The rear bay of an unmanned jet aircraft needs a lid that sheds rain, lets engine air in and comes off for service. Rain that falls in with the air leaves by a drain in the bay's floor.

Datum: the ground under mid-length; x aft, y sideways, z up, in mm.
- The top is a plane from (x 140, z 340) to (x 570, z 228). The next cover ends at x 139.5.
- Side plates: 268 over their outer faces, 264 between the inner ones; M3 at (153, 156) and (336, 202). Their top edges rise above the sloping plane from x 459 to 530.
- End plate: outer face at x 569.2; M3 at y ±119, z 197.
- Hatch centred at x 267: way 130 × 160, M3 at ±71 by ±86, plus (−71, 0) and (71, 15).
- Air screen centred 305 down the slope: way 112 × 216, M3 at ±63 by 0 and ±115.
- Engine opening, 118 across, at (442, 184), and the engine's beam up to z 183 at x 346 to 362: keep clear.

25 a year.

The side plates decide the outline. Farther forward the cover can wrap round their outside, but from x 459 to 530 they stand higher than the slope. So the side panels stop near x 431, and from there the slope narrows to 262 mm and runs between the plates with 1 mm to spare on each side.

At the tail it folds down into an end face from z 228 to 162, which lies on the end plate and takes its two screws. Everything is one piece of 0.8 mm 5052-H32, laser-cut. The end face is bent first, then the sides.

The side panels' lower edge starts at z 147 and steps up over the beam to z 258, clear of the engine. Holes to the hull are 4 mm for M3, because bends lie between them. The hatch's six are 4.2 mm for clinch nuts. Edges are brushed back 0.2 mm before white powder coating.

The model, in build123d:

```python
"""Tail cover."""

import math
from collections import defaultdict
from build123d import *

LENGTH = 570  # middle to nose and to tail
SIDE = 134  # centre line to the outer face of a side frame
ROOF = 340
FRAME_T = 2
COVER_T = 0.8
INSIDE = SIDE - FRAME_T
CLEAR = {3: 3.4, 4: 4.5, 5: 5.5, 6: 6.6}  # ISO 273 medium
FLOAT = {3: 4, 5: 6.6}  # where bends or welds lie between the holes
CLINCH = {3: 4.2, 4: 5.4, 5: 6.4}  # holes for self-clinching nuts and stand-offs
BRUSHED_BREAK = 0.2  # brushed off the cover's cut edges
NOSE_KNEE, NOSE_TOP = 145, 243
TAIL_KNEE, TAIL_TOP = 140, 228  # the slope runs on to the tail face
SEAM = 1
HEM, NOSE_HEM = 147, 162
CUT_OUT = [(288, HEM), (323, 180), (344, 184), (394, 258)]  # the covers' edge round an engine
COVER_SCREWS = [(153, 156), (336, 202)]
FACE_SCREW = (119, 197)
WINDOW = (112, 216)
SCREEN_SCREWS = (126, 115)
REAR_SCREEN = 305
HATCH_X = 267
HATCH_WAY = (130, 160)
HATCH_SCREWS = (142, 86)
HATCH_KEY = 15  # one screw stands so far out of its row: the hatch goes on one way only
Y = Vector(0, 1, 0)
Z = Vector(0, 0, 1)
BOTH = (-1, 1)
NOSE_ANGLE = math.atan2(ROOF - NOSE_TOP, LENGTH - NOSE_KNEE)
TAIL_ANGLE = math.atan2(ROOF - TAIL_TOP, LENGTH - TAIL_KNEE)
NOSE_SLOPE = Plane((-NOSE_KNEE, 0, ROOF), (-math.cos(NOSE_ANGLE), 0, -math.sin(NOSE_ANGLE)), (-math.sin(NOSE_ANGLE), 0, math.cos(NOSE_ANGLE)))
TAIL_SLOPE = Plane((TAIL_KNEE, 0, ROOF), (math.cos(TAIL_ANGLE), 0, -math.sin(TAIL_ANGLE)), (math.sin(TAIL_ANGLE), 0, math.cos(TAIL_ANGLE)))
HATCH_PLANES = {end: slope.location * Pos((HATCH_X - abs(slope.origin.X)) / abs(slope.x_dir.X), 0) for end, slope in ((-1, NOSE_SLOPE), (1, TAIL_SLOPE))}


def outline(*corners):
    """A face through corners (x, y) or (x, y, radius)."""
    points, edges, ends = [Vector(c[0], c[1]) for c in corners], [], []
    for k, (p, corner) in enumerate(zip(points, corners)):
        back, on = (points[k - 1] - p).normalized(), (points[(k + 1) % len(points)] - p).normalized()
        half, radius = math.radians(back.get_angle(on)) / 2, corner[2] if len(corner) > 2 else 0
        reach = radius / math.tan(half)
        ends.append((p + back * reach, p + (back + on).normalized() * (radius / math.sin(half) - radius) if radius else None, p + on * reach))
    for k, (start, middle, end) in enumerate(ends):
        edges.append(Edge.make_line(ends[k - 1][2], start))
        if middle is not None:
            edges.append(Edge.make_three_point_arc(start, middle, end))
    return Face(Wire(edges))


def strip(t, *points):
    """The section of bent sheet: the points run along one face, the metal lies on their left, inside radii are t."""
    p = [Vector(*q) for q in points]
    left = [Z.cross((b - a).normalized()) for a, b in zip(p, p[1:])]
    near, far = [points[0]], [(p[0] + left[0] * t).to_tuple()[:2]]
    for corner, a, b in zip(p[1:], left, left[1:]):
        convex, other = a.cross(b).Z > 0, corner + (a + b) * (t / (1 + a.dot(b)))
        near.append((corner.X, corner.Y, 2 * t if convex else t))
        far.append((other.X, other.Y, t if convex else 2 * t))
    return outline(*near, points[-1], (p[-1] + left[-1] * t).to_tuple()[:2], *far[::-1])


def mirrored(half):
    """The corners of a symmetric outline, from those of its +x half."""
    return [*half, *[(-c[0], *c[1:]) for c in half[::-1]]]


def side(y=0):
    return Plane.XZ.offset(-y)


def across(x=0):
    return Plane.YZ.offset(x)


def holes(plane, diameter, points, depth=3):
    """Holes square to a plane, to that depth on both sides of it."""
    with Locations(*[plane.location * Pos(*p) for p in points]):
        Hole(diameter / 2, depth)


def tail_point(along, under):
    p = TAIL_SLOPE.from_local_coords((along, 0, -under))
    return p.X, p.Z


SCREEN_HOLES, HATCH_HOLES = ([(a * pitch / 2, b * half if b else key * (a > 0)) for a in BOTH for b in (-1, 0, 1)]
                             for (pitch, half), key in ((SCREEN_SCREWS, 0), (HATCH_SCREWS, HATCH_KEY)))
SKIN = SIDE + COVER_T


def intake_window(slope, along):
    with BuildSketch() as window:
        with Locations((along, 0)):
            RectangleRounded(*WINDOW, 6)
            with Locations(*SCREEN_HOLES):
                Circle(CLEAR[3] / 2)
    return slope * window.sketch


def hatch_way(end):
    with BuildSketch() as way:
        RectangleRounded(*HATCH_WAY, 12)
        with Locations(*HATCH_HOLES):
            Circle(CLINCH[3] / 2)
    return HATCH_PLANES[end] * way.sketch


def tail_cover_blank():
    start, end, lip = SEAM + 0.4, 302, 3
    front, back = tail_point(start, lip), tail_point(end, lip)
    panel = outline(front, back, (back[0], CUT_OUT[-1][1]), *[(x, z, 3) for x, z in CUT_OUT[::-1]], (front[0], HEM))
    with BuildPart() as tail:
        extrude(TAIL_SLOPE * (across(start) * strip(COVER_T, (SKIN, -lip), (SKIN, 0), (-SKIN, 0), (-SKIN, -lip))), end - start, TAIL_SLOPE.x_dir)
        extrude(side() * strip(COVER_T, (LENGTH, NOSE_HEM), (LENGTH, TAIL_TOP), tail_point(end - 10, 0)), INSIDE - 1, Y, both=True)
        for s in BOTH:
            extrude(side(s * SIDE) * panel, COVER_T, Y * s)
            holes(side(s * SIDE), FLOAT[3], COVER_SCREWS)
        holes(across(LENGTH), FLOAT[3], mirrored([FACE_SCREW]))
        extrude(hatch_way(1), 2, both=True, mode=Mode.SUBTRACT)
        extrude(intake_window(TAIL_SLOPE, REAR_SCREEN), 2, both=True, mode=Mode.SUBTRACT)
    return tail.part


blank = tail_cover_blank()

with BuildPart() as piece:
    add(blank)
    normals = defaultdict(list)
    for face in piece.faces():
        for edge in face.edges():
            normals[edge].append(face.normal_at(edge @ 0.5))
    square = [edge for edge, (first, *others) in normals.items() if any(abs(first.dot(other)) < 0.5 for other in others)]
    chamfer([edge for edge in square if edge.length > max(CLEAR.values()) * (math.pi if edge.is_closed else 1)], BRUSHED_BREAK)

result = piece.part
```
